This lid closes the battery opening in the top of a survey drone's nose and comes off by hand at every battery change; 60 are needed a year. Measured from the front corner, the opening's side seams run 336 mm aft and rise 14°, with corner radii of 6 mm in front and 18 mm behind; it is about 170 mm wide in front and 204 mm behind, and the body's spine, which the lid must continue, stands 43 mm above the seam plane in front and 31 mm behind. A sill under the opening has M5 nuts on the centreline, 12 and 324 mm from the front corner, for hand screws with heads up to 20 mm across, and the lid sees only air load, handling, sun and dust.

The lid is a large, thin, curved shell that also needs tall screw posts, so I print it in PA12 and paint it. At 60 a year that saves a forming tool and a set of bonded posts.

The skin is 1.3 mm thick. A rim about 7 mm wide thickens to 4 mm, because the free edge is what gets gripped and knocked. A 0.8 mm gap all round lets it drop in without rubbing its paint.

Clamping a hollow lid at its crown would dent it. Each screw therefore passes through a 13 mm post that reaches down to the sill, 44.5 mm tall in front and 34 mm behind. The posts end just above the highest point of the spine under a 20 mm head, so the head bears on the post and not on the skin. Their 5.6 mm bores leave the M5 screws free.

The piece is drawn tilted, as it lies across the printer's chamber.

The model, in CadQuery:

```python
"""Battery hatch."""

import math
import cadquery as cq

SEAM = 0.8  # gap round hatches and the cabin
PRINT_WALL = 1.3
LEAD_IN = 0.5
HULL = [  # y, half width, keel, crown, height of the widest line, fullness above and below it
    (-548, 33, 308, 374, 341, 0.55, 0.55),
    (-500, 59, 290, 402, 346, 0.56, 0.58),
    (-420, 91, 271, 436, 355, 0.58, 0.66),
    (-300, 119, 259, 472, 372, 0.60, 0.76),
    (-150, 132, 255, 500, 395, 0.62, 0.84),
    (0, 135, 256, 514, 412, 0.64, 0.88),
    (200, 135, 258, 513, 414, 0.66, 0.88),
    (420, 130, 264, 491, 402, 0.66, 0.86),
    (650, 114, 270, 463, 380, 0.64, 0.78),
    (850, 95, 276, 438, 362, 0.62, 0.70),
    (1000, 80, 281, 418, 351, 0.60, 0.64),
    (1150, 63, 287, 398, 343, 0.58, 0.58),
    (1288, 44, 292, 380, 336, 0.55, 0.55),
]
HULL_DRAFT = 0.035  # slope at which the halves meet on the centre seam
NOSE_Y = HULL[0][0]
END_Y = HULL[-1][0]


class Hatch:
    def __init__(self, y, z, slope, long, corners, screws, thread, tilt):
        self.y = y  # front corner of its side seam
        self.z = z
        self.slope = slope
        self.long = long
        self.corners = corners  # radii, front and rear; 6 at least
        self.screws = screws  # along the seam
        self.thread = thread
        self.tilt = tilt  # how it lies in the printer


BATTERY_HATCH = Hatch(-403, 397, 14, 336, (6, 18), (12, 324), 5, (15.3, 45))
HATCH_BOSS = 13
HATCH_RIM = (7, 4)
ROOT_X = 140
THUMB_HEAD = (20, 4)  # DIN 653 M5


def row_at(rows, at):
    """The row at any place, on smooth curves that pass through the given rows and never overshoot them."""
    rates = [[(v - u) / (b[0] - a[0]) for u, v in zip(a, b)] for a, b in zip(rows, rows[1:])]
    inner = [[2 * p * q / (p + q) if p * q > 0 else 0 for p, q in zip(a, b)] for a, b in zip(rates, rates[1:])]
    slopes = [[(3 * r - s) / 2 for r, s in zip(rates[0], inner[0])], *inner, [(3 * r - s) / 2 for r, s in zip(rates[-1], inner[-1])]]
    k = min(max(sum(row[0] <= at for row in rows) - 1, 0), len(rows) - 2)
    step = rows[k + 1][0] - rows[k][0]
    t = (at - rows[k][0]) / step
    return [(1 + 2 * t) * (1 - t) ** 2 * a + t * (1 - t) ** 2 * step * p + t * t * (3 - 2 * t) * b + t * t * (t - 1) * step * q
            for a, b, p, q in zip(rows[k], rows[k + 1], slopes[k], slopes[k + 1])]


def spaced(first, last, count):
    return [first + (last - first) * k / (count - 1) for k in range(count)]


def about(middle, size):
    return middle - size / 2, middle + size / 2


def hull_quarters(y, inset=0.0):
    """Control points (x, z) of the left half of the fuselage's section: crown to widest line, keel to widest line."""
    row, ahead = row_at(HULL, y), row_at(HULL, y + 1)
    _, half, keel, crown, mid, *fullness = row
    inward = [inset * math.hypot(1, b - a) for a, b in zip(row, ahead)]
    half -= inward[1]
    quarters = []
    for z, full in zip((crown - inward[3], keel + inward[2]), fullness):
        full += inset * (full - 0.55) * 2 / (half + abs(z - mid))  # keeps the wall even in the corners
        quarters.append([(0, z), (full * half, z - math.copysign(full * half * HULL_DRAFT, z - mid)), (half, mid + full * (z - mid)), (half, mid)])
    return quarters


def hull_x(y, z, inset=0.0):
    """Half the fuselage's width at that place."""
    upper, lower = hull_quarters(y, inset)
    points, low, high = upper if z > upper[-1][1] else lower, 0.0, 1.0
    for _ in range(30):
        t = (low + high) / 2
        x, height = (sum(math.comb(3, k) * t ** k * (1 - t) ** (3 - k) * p[i] for k, p in enumerate(points)) for i in (0, 1))
        low, high = (t, high) if (height > z) == (points is upper) else (low, t)
    return x


def crown(y):
    return row_at(HULL, y)[3]


def hull_outline(y, inset=0.0):
    upper, lower = hull_quarters(y, inset)
    upper_right, lower_right = ([(-x, z) for x, z in points] for points in (upper, lower))
    return (
        cq.Workplane("XZ", origin=(0, y, 0))
        .bezier(upper)
        .bezier(lower[::-1])
        .bezier(lower_right)
        .bezier(upper_right[::-1])
        .wire()
        .val()
    )


def hull(inset=0.0):
    return cq.Solid.makeLoft([hull_outline(y, inset) for y in spaced(NOSE_Y - 12, END_Y + 12, 61)])


def hull_plan(place, first, last, inset):
    """The outline in which a level or sloping plane meets the inside of the fuselage, between two places along its y."""
    left = []
    for v in spaced(first, last, 13):
        _, y, z = (place * cq.Location((0, v, 0))).toTuple()[0]
        left.append((hull_x(y, z, inset), v))
    right = [(-x, v) for x, v in left]
    return cq.Workplane("XY").spline(left).lineTo(*right[-1]).spline(right[::-1]).close()


def hatch_place(hatch):
    """On the plane of a hatch's side seams, y aft along them."""
    return cq.Location((0, hatch.y, hatch.z), (1, 0, 0), hatch.slope)


def hatch_seats(hatch):
    """Where the heads of its screws bear, in that frame: the spine's greatest height under a head, to the next half millimetre."""
    def spine(along):
        high = 0.0
        for _ in range(8):
            _, y, z = (hatch_place(hatch) * cq.Location((0, along, high))).toTuple()[0]
            high += crown(y) - z
        return high
    return [(0, along, math.ceil(2 * max(map(spine, about(along, THUMB_HEAD[0])))) / 2) for along in hatch.screws]


def hatch_opening(hatch, gap=0.0):
    """Right across the fuselage, in the frame of the hatch."""
    front, rear = hatch.corners
    return (
        cq.Workplane("XY")
        .box(2 * ROOT_X, hatch.long - 2 * gap, 90, centered=(True, False, False))
        .translate((0, gap, gap))
        .edges("|X and <Z and <Y")
        .fillet(front - gap)
        .edges("|X and <Z and >Y")
        .fillet(rear - gap)
    )


hatch = BATTERY_HATCH

place = hatch_place(hatch)
into = place.inverse
wide, thick = HATCH_RIM
within_rim = hull_plan(place, wide, hatch.long - wide, wide).extrude(100)
lid = (
    hatch_opening(hatch, SEAM)
    .intersect(hull().moved(into))
    .cut(hull(thick).moved(into))
    .cut(within_rim.intersect(hull(PRINT_WALL).moved(into)))
)
for _, along, high in hatch_seats(hatch):
    seam = cq.Workplane("XY", origin=(0, along, 0))
    seat = cq.Workplane("XY", origin=(0, along, high))
    lid = (
        lid.union(seam.circle(HATCH_BOSS / 2).extrude(high))
        .cut(seam.circle(hatch.thread / 2 + 0.3).extrude(high + 2))
        .cut(seat.circle(HATCH_BOSS / 2 - LEAD_IN).extrude(2))
    )

# from the frame of the hatch to the one in which it is printed
result = lid.rotate((0, 0, 0), (1, 0, 0), hatch.tilt[0]).rotate((0, 0, 0), (0, 1, 0), hatch.tilt[1])
```
